Each wheel of a six-wheeled robot turns on a 30 mm stub axle, and this part carries the axle's bearings on the hull's 10 mm side wall. From the wall's outer face, the two 30 x 62 x 16 mm bearings start at -10 and +54 mm, and a 40 x 62 x 7 mm seal starts at +74 mm; the wheel hub begins at +83 mm. A 38 mm spacer sleeve lies loose between the bearings before the axle goes in. The wall has an opening 72.4 mm high that lets the part shift 16 mm lengthwise to tension a chain, pushed by a jack screw 72 mm from the axis. Six M6 screws hold it, at ±36 mm up and ±46 mm along, and at 44 mm up and ±14 mm along. Peak bearing loads are about 7 kN inside and 4.5 kN outside, in mud and water. Make 240 a year.

This is a round part with two bores that must line up, so I turn it from 6061 bar. A casting would need the same bores machined.

A 72 mm spigot enters the wall's opening, and a 144 mm flange, 8 mm thick, lies on the wall. The flange's round edge meets the jack screw at 72 mm. Flats bring its height down to 104 mm. Six slots, 6.6 mm wide with 16 mm of travel, give the chain adjustment.

Outside the wall, a 74 mm barrel leaves 6 mm round the outer bearing's 62 mm seat. It ends at 82 mm, 1 mm short of the hub. The bearings go in from opposite ends against inner shoulders, so neither can move toward the other. The outer seat runs on to take the seal.

Between the shoulders the bore narrows to 39 mm. It keeps the 38 mm sleeve near the axis, so the axle finds it when pushed through.

The part in OpenSCAD (millimetres):

```openscad
/* Axle housing. A bearing goes in from each end, against a land that keeps the spacer on the axis.
   z = 0 on the wall's outer face and runs outward along the axle; on the robot x is up and y lengthwise. */

$fn = 192;
eps = 0.01;

SEAT = 0.02;  // off the bore of a bearing seat that has no retainer
CLEARANCE = 6.6;  // M6
BEARING = [30, 62, 16];  // 6206: bore, outside, width
BEARING_IN = -10;
BEARING_OUT = 54;
COLLAR = 70;
HOUSING_SPIGOT = 72;
FLANGE_D = 144;
FLANGE_FLATS = 104;
FLANGE_T = 8;
HOUSING_TRAVEL = 16;

HOUSING_SCREWS = [
    for (x = [-36, 36], y = [-46, 46]) [x, y],
    for (y = [-14, 14]) [44, y]
];

seat = BEARING[1] - SEAT;
land = BEARING_IN + BEARING[2];

function toward(here, p, distance) = here + (p - here) / norm(p - here) * distance;

// A section of (diameter, z) revolved about z; a corner's third number is its chamfer.
module turned(corners) {
    n = len(corners);
    points = [for (c = corners) [c[0] / 2, c[1]]];
    section = [
        for (k = [0 : n - 1])
            each (len(corners[k]) == 3
                ? [for (p = [points[(k + n - 1) % n], points[(k + 1) % n]])
                      toward(points[k], p, corners[k][2])]
                : [points[k]])
    ];
    rotate_extrude() polygon(section);
}

module slot(travel, width) {
    hull()
        for (y = [-travel / 2, travel / 2])
            translate([0, y]) circle(d = width);
}

difference() {
    turned([
        [seat, BEARING_IN - 3, 0.8],
        [HOUSING_SPIGOT, BEARING_IN - 3, 1],
        [HOUSING_SPIGOT, 0],
        [FLANGE_D, 0, 0.5],
        [FLANGE_D, FLANGE_T, 0.5],
        [74, FLANGE_T],
        [74, COLLAR + 12, 1],
        [seat, COLLAR + 12, 0.8],
        [seat, BEARING_OUT],
        [54, BEARING_OUT],
        [54, BEARING_OUT - 2],
        [39, BEARING_OUT - 2, 1],
        [39, land + 2, 1],
        [54, land + 2],
        [54, land],
        [seat, land]
    ]);

    translate([0, 0, -eps])
        linear_extrude(height = FLANGE_T + 2 * eps) {
            difference() {
                circle(d = FLANGE_D + 2);
                square([FLANGE_FLATS, FLANGE_D + 4], center = true);
            }
            for (p = HOUSING_SCREWS)
                translate(p) slot(HOUSING_TRAVEL, CLEARANCE);
        }
}
```
